A valve actuator turns this shaft, which turns the position sensor inside a sealed housing. z runs inward from its mounting face. Outside, the customer's coupling needs 8 mm diameter to z −21.5, two flats 6 apart and 2 long facing −27° from +x, and an M4 thread in the end. The shaft runs in an 8 mm bush from z 3.7 to 18.7 and through a rubber seal at z 2. The bearing housing's faces are at z 0 and z 19; a 1 mm thrust washer lies on the inner one. End play should be about 0.15. The sensor coupling has a 6 mm bore from z 22.5 to 28.5 and an M3 set screw at z 25.5, toward −y. A 2x6 mm spring pin must stand out toward −y, to 6.5 mm from the axis, as a pointer. Loads: 10 N sideways at the tip, 0.05 N m. Wet outside; 2,000 a year.

Wet outside and rubbing on a seal inside, the shaft wants a stainless steel that turns cleanly, so I choose 303 and passivate it. It is turned from both ends.

A 10 mm shoulder, 0.8 thick, stops it from outside. Inside, a 6 mm groove takes an E-clip 0.15 clear of the thrust washer, which sets the end play. Everything inward of the shoulder is 7.96 mm or less, so the shaft slides in through seal and bush in one go.

The inner end steps down to 5.97 for the sensor coupling. A flat there, 2.5 from the axis, gives the set screw a definite seat and fixes the sensor's angle to the pointer. The pointer's hole is 3.5 deep at z −2.5, just outside the shoulder's 0.6 mm root radius. Bending there is 10 N × 19 mm = 190 N mm, about 5 MPa even with the hole.

The model, in FreeCAD:

```python
"""Feedback shaft."""

import math
import FreeCAD as App
import Part
from FreeCAD import Vector

M4 = (4, 0.7, 3.3)
DRILL_POINT = 118
EDGE_BREAK = 0.3
LEAD_IN = 0.5
SHAFT_D = 8
SHAFT_OUT = 21.5
TIP_FLATS, TIP_FLAT_L, TIP_ANGLE = 6, 2, -27
TIP_TAP = (10, 12)
SHOULDER_D, SHOULDER_T, SHOULDER_R = 10, 0.8, 0.6
POINTER_D, POINTER_REACH, POINTER_Z = 2, 6.5, -2.5  # a pin at the shaft's root; at the sensor's mid travel it points to a dot on the bearing housing's outer face
POINTER_L = 6
POINTER_SEAT = POINTER_L - POINTER_REACH + SHAFT_D / 2
JOURNAL_D = SHAFT_D - 0.04
CARTRIDGE_L = 19
THRUST_T = 1
END_PLAY = 0.15
CLIP_T = 0.7
CLIP_Z = CARTRIDGE_L + THRUST_T + END_PLAY
CLIP_GROOVE = (6, CLIP_Z - 0.05, CLIP_Z + CLIP_T)  # DIN 6799 size 6
COUPLING_Z = 22.5
COUPLING_BORE = 6
STUB_D, STUB_L, STUB_FLAT = COUPLING_BORE - 0.03, 5, 2.5
X_AXIS, Z_AXIS = Vector(1, 0, 0), Vector(0, 0, 1)


def point_length(d):
    """Height of a twist drill's cone."""
    return d / 2 / math.tan(math.radians(DRILL_POINT / 2))


def revolved(*corners):
    """A section (radius, z), revolved about Z."""
    points = [Vector(x, 0, z) for x, z in corners]
    section = Part.Face(Part.makePolygon(points + points[:1]))
    return section.revolve(Vector(0, 0, 0), Z_AXIS, 360)


def drilled(d, depth):
    """The room of a drilled hole, from z = 0 down."""
    return revolved((0, 0), (d / 2, 0), (d / 2, -depth), (0, -depth - point_length(d)))


def tapped(thread, length, depth):
    """The room of a blind hole that is drilled to a depth, chamfered, and tapped over a length."""
    d, _, pilot_d = thread
    return revolved((0, 0), (d / 2 + EDGE_BREAK, 0), (d / 2, -EDGE_BREAK), (d / 2, -length), (pilot_d / 2, -length),
                    (pilot_d / 2, -depth), (0, -depth - point_length(pilot_d)))


tip, end = -SHAFT_OUT, COUPLING_Z + STUB_L
r, journal, stub = SHAFT_D / 2, JOURNAL_D / 2, STUB_D / 2
groove_d, groove_from, groove_to = CLIP_GROOVE
shaft = revolved((0, tip), (r - EDGE_BREAK, tip), (r, tip + EDGE_BREAK), (r, -SHOULDER_T), (SHOULDER_D / 2, -SHOULDER_T), (SHOULDER_D / 2, 0),
                 (journal, 0), (journal, groove_from), (groove_d / 2, groove_from), (groove_d / 2, groove_to), (journal, groove_to),
                 (journal, COUPLING_Z - EDGE_BREAK), (journal - EDGE_BREAK, COUPLING_Z), (stub, COUPLING_Z),
                 (stub, end - EDGE_BREAK), (stub - EDGE_BREAK, end), (0, end))
root = [e for e in shaft.Edges if isinstance(e.Curve, Part.Circle)
        and abs(e.Curve.Radius - r) < 1e-4 and abs(e.CenterOfMass.z + SHOULDER_T) < 1e-4]
shaft = shaft.makeFillet(SHOULDER_R, root)

tip_hole = tapped(M4, *TIP_TAP).rotated(Vector(0, 0, 0), X_AXIS, 180).translated(Vector(0, 0, tip))
shaft = shaft.cut(tip_hole)

# The drill starts clear of the round surface
clearance = 1
pointer_hole = drilled(POINTER_D, POINTER_SEAT + clearance).rotated(Vector(0, 0, 0), X_AXIS, 90)
shaft = shaft.cut(pointer_hole.translated(Vector(0, -r - clearance, POINTER_Z)))

# Two flats drive the shaft; a third, in line with the pointer, takes the coupling's set screw
for angle in (TIP_ANGLE, TIP_ANGLE + 180):
    flat = Part.makeBox(SHAFT_D, SHAFT_D, TIP_FLAT_L, Vector(TIP_FLATS / 2, -SHAFT_D / 2, tip))
    shaft = shaft.cut(flat.rotated(Vector(0, 0, 0), Z_AXIS, angle))
flat_l = STUB_L - LEAD_IN
shaft = shaft.cut(Part.makeBox(SHAFT_D, SHAFT_D, flat_l, Vector(-SHAFT_D / 2, -STUB_FLAT - SHAFT_D, end - flat_l)))

result = shaft
Part.show(result)
```
